For the last axis of a small robot, 200 a year, a shaft has to carry 0.96 N m at 4,900 rpm from a mitre gear to a reducer's wave generator, with grease at both ends. Its holder is 47 mm long and has a 10 × 22 × 6 ball bearing flush at each end, with a bore of at least 18 mm between them. From the holder's gear end, the gear's hub begins 2 mm outside, has an 8 mm bore 11.4 mm long and a 2.5 mm cross pin 6 mm out; at the other end the wave generator's 8 mm bore runs from 48.5 to 62 mm, with its pin at 51.25 mm.

With grease on both sides no seal is needed, so this shaft is about location and nothing rubs on it. A 14 mm collar 35 mm long fills the space between the bearings, and their inner rings are pressed against its ends. It clears the holder's bore by at least 2 mm all round.

The 10 mm journals run on past the bearings by 2 mm at the gear and 1.5 mm at the wave generator. The hubs butt on these steps, so the gear's mesh and the generator's depth come from turned lengths. At the gear the 7.98 mm end is only 10.4 mm long and stops 1 mm inside the hub, out of the way of the mating gear.

Torsion at a pin hole is about 13 MPa, so plain C45 is ample. It is turned to 74.4 mm, cross-drilled and ground, without hardening.

The part in CadQuery (millimetres):

```python
"""J6 shaft. Its gear end is z = 0, 12.4 outside the holder's gear end; the wave generator's end is up."""

import cadquery as cq

FLANGE_REACH = 110  # wrist centre to the tool face
BEARING_PLAY = 0.02

CUP_FACE = 38.5
WAVE_HUB, WAVE_CAM, WAVE_END = 6.5, 12, 20
WRIST_SHAFT = 8
CROSS_PIN = 2.5
WAVE_PIN = (WAVE_HUB + WAVE_CAM) / 2
MITRE_MOUNTING = 20
MITRE_PIN, MITRE_TOE = 16, 8.6
SHAFT_BEARING = (10, 22, 6)
WRIST_SEAL = (14, 20, 3)
J6_BACK = FLANGE_REACH - 7.5 - CUP_FACE
GEAR_BEARING, CAP_SPIGOT = 22, 5  # from the wrist centre to the bearing behind each mitre gear
J6_CAP_LENGTH = J6_BACK + CAP_SPIGOT - GEAR_BEARING

# A hub butts on a shoulder that stands gap out of the holder, and is pinned at pin from it: (gap, length, pin).
GEAR_SEAT = (GEAR_BEARING - MITRE_MOUNTING, MITRE_MOUNTING - MITRE_TOE - 1, MITRE_MOUNTING - MITRE_PIN)
WAVE_SEAT = (WAVE_HUB - CAP_SPIGOT, WAVE_END - WAVE_HUB, WAVE_PIN - WAVE_HUB)

# Its steps are the two hubs' seats, the bearings' journals and between them the collar.
first_gap, first_length, first_pin = GEAR_SEAT
last_gap, last_length, last_pin = WAVE_SEAT
bore, _, width = SHAFT_BEARING
before = first_length + first_gap
collar, end = before + width, before + J6_CAP_LENGTH
shoulder = end + last_gap
length = shoulder + last_length

seat_r = (WRIST_SHAFT - BEARING_PLAY) / 2
journal_r = bore / 2
collar_r = WRIST_SEAL[0] / 2
lead = 0.3
ramp_r, ramp = (bore + 2) / 2, 1.8

# (radius, z) along the outside, with a chamfer on each edge that stands out
section = [
    (0, 0),
    (seat_r - lead, 0),
    (seat_r, lead),
    (seat_r, first_length),
    (journal_r - lead, first_length),
    (journal_r, first_length + lead),
    (journal_r, collar),
    (ramp_r, collar),
    (collar_r, collar + ramp),
    (collar_r, end - width - ramp),
    (ramp_r, end - width),
    (journal_r, end - width),
    (journal_r, shoulder - lead),
    (journal_r - lead, shoulder),
    (seat_r, shoulder),
    (seat_r, length - lead),
    (seat_r - lead, length),
    (0, length),
]

pins = [first_length - first_pin, shoulder + last_pin]
pin_holes = (
    cq.Workplane("YZ")
    .pushPoints([(0, z) for z in pins])
    .circle(CROSS_PIN / 2)
    .extrude(WRIST_SHAFT / 2, both=True)
)

result = (
    cq.Workplane("XZ")
    .polyline(section)
    .close()
    .revolve(360, (0, 0, 0), (0, 1, 0))
    .cut(pin_holes)
)
```
